Each winding knob of a fishing reel spins on a pin fixed to the crank arm. Design the pin.

- Arm: 1.5 mm hardened steel with a 2.8 mm hole. The pin must never turn or work loose in it.
- Knob: plastic, 22 mm long. Its bore is 3.8 mm at the arm and widens to 4.16 mm at 18 mm from that end. There it opens into a recess 5.2 mm across and 4 mm deep.
- The knob must spin freely, stay on for good, and leave nothing proud of its outer end.
- Load: 50 N sideways at the middle of the knob.
- Wet hands, rain, no maintenance.
- Two per reel, 100,000 a year.

A headed pin does the whole job in one piece, and at 100,000 a year cold heading wastes hardly any wire. The material is 304 stainless: it needs no plating that a spinning knob would wear off, and it is ductile enough to rivet.

The shank is 3.6 mm, 0.2 mm under the bore at its narrow end. It is 18.4 mm long under the head, against 18 mm of knob, so the knob has 0.4 mm of end play. The 4.8 mm head is wider than the bore and sinks into the recess, 1.5 mm high with a rounded edge.

At the arm the shank steps down to a 2.8 mm tenon, riveted over to 3.8 mm. The step seats on the arm's face. With 50 N at 11.2 mm, the tenon alone would see 560 Nmm, or 260 MPa. That is above the yield point of soft 304. Heading and riveting harden it, but whether by enough calls for a test.

CAD program (FreeCAD, mm):

```python
"""Knob pin."""

import FreeCAD as App
import Part
from FreeCAD import Vector

LIP = 0.5
ARM_T = 1.5
KNOB_L = 22
KNOB_SINK = 4
KNOB_PLAY = 0.2
PIN_D, PIN_TENON, PIN_HEAD_D, PIN_HEAD_H = 3.6, 2.8, 4.8, 1.5


def tenon(d, grip, riveted, high=LIP):
    """Below z = 0: a tenon through a sheet, riveted over."""
    if riveted:
        shank = Part.makeCylinder(d / 2, grip, Vector(0, 0, -grip))
        return shank.fuse(Part.makeCylinder(d / 2 + LIP, high, Vector(0, 0, -grip - high)))
    length = grip + high * (d + 2 * LIP) ** 2 / d**2
    return Part.makeCylinder(d / 2, length, Vector(0, 0, -length))


riveted = True

under = KNOB_L - KNOB_SINK + 2 * KNOB_PLAY
head = Part.makeCylinder(PIN_HEAD_D / 2, PIN_HEAD_H, Vector(0, 0, under))
top_edges = [e for e in head.Edges if e.CenterOfMass.z > under + PIN_HEAD_H - 0.01]
head = head.makeFillet(0.6, top_edges)

pin = Part.makeCylinder(PIN_D / 2, under)
pin = pin.fuse(head).fuse(tenon(PIN_TENON, ARM_T, riveted)).removeSplitter()

result = pin
Part.show(result)
```
